- Spreads 6.6 kg/h of propane along a flame in an air box. The gas comes in almost without pressure, behind the metering jet.
- x = 0 is the middle of the box.
- The box is 580 wide inside. An end plate 6.35 thick closes each end of the bar and holds it to the box.
- Gas enters from above at x = -222, through a pipe with a bore of 11.85.
- A flame trough 360 long, centred, hangs from the bar and opens downward, the way the air flows. One of its end cheeks slides along the bar as it heats; the trough must not swing round.
- The flame has to run from end to end of the trough from a single spark.
- The bar reaches about 120 °C in damp air, and rust must not block its outlets.
- Needed: 200 a year.

The trough must slide but not turn, which speaks for square tube. I take 25.4 mm stainless 304 with a 2.5 mm wall, sawn to 567.3 mm so that it fits between the end plates. Stainless keeps scale out of small holes and needs no paint beside a flame.

Twenty-three ports of 2.5 mm are drilled in a jig along the underside. At 15 mm pitch they span 330 mm, inside the trough's 360, and each flame lights the next. Together they have 113 mm². Propane at 2.0 kg/m³ flows at 0.92 l/s, so it leaves at about 8 m/s.

The tube's inside, about 416 mm², is 3.7 times the ports' area. The gas moves along it at little more than 2 m/s, so the far ports get nearly the same pressure as the near ones. One hole of 11.8 in the top face meets the inlet pipe.

The model, in CadQuery:

```python
"""Burner bar."""

import cadquery as cq

T64 = 6.35
GAS_CORE = 11.8
RAIL_WALL = 2.5
BOX_X = 290
BURNER_CORNER = 3
BURNER_BAR = 25.4
RISER_X = -222
FLAME_PORTS, FLAME_PITCH, FLAME_PORT = 23, 15, 2.5  # the gas leaves them at 8 m/s, and one lights the next

BURNER_END = BOX_X - T64
BURNER_BORE = BURNER_BAR - 2 * RAIL_WALL

bore = (
    cq.Workplane("XY")
    .box(2 * BURNER_END, BURNER_BORE, BURNER_BORE)
    .edges("|X")
    .fillet(BURNER_CORNER - RAIL_WALL)
)
flame_ports = (
    cq.Workplane("XY", origin=(0, 0, -BURNER_BAR / 2))
    .rarray(FLAME_PITCH, 1, FLAME_PORTS, 1)
    .circle(FLAME_PORT / 2)
    .extrude(5, both=True)
)
riser_hole = (
    cq.Workplane("XY", origin=(RISER_X, 0, BURNER_BAR / 2))
    .circle(GAS_CORE / 2)
    .extrude(5, both=True)
)

bar = (
    cq.Workplane("XY")
    .box(2 * BURNER_END, BURNER_BAR, BURNER_BAR)
    .edges("|X")
    .fillet(BURNER_CORNER)
    .cut(bore)
    .cut(flame_ports)
    .cut(riser_hole)
)

result = bar
```
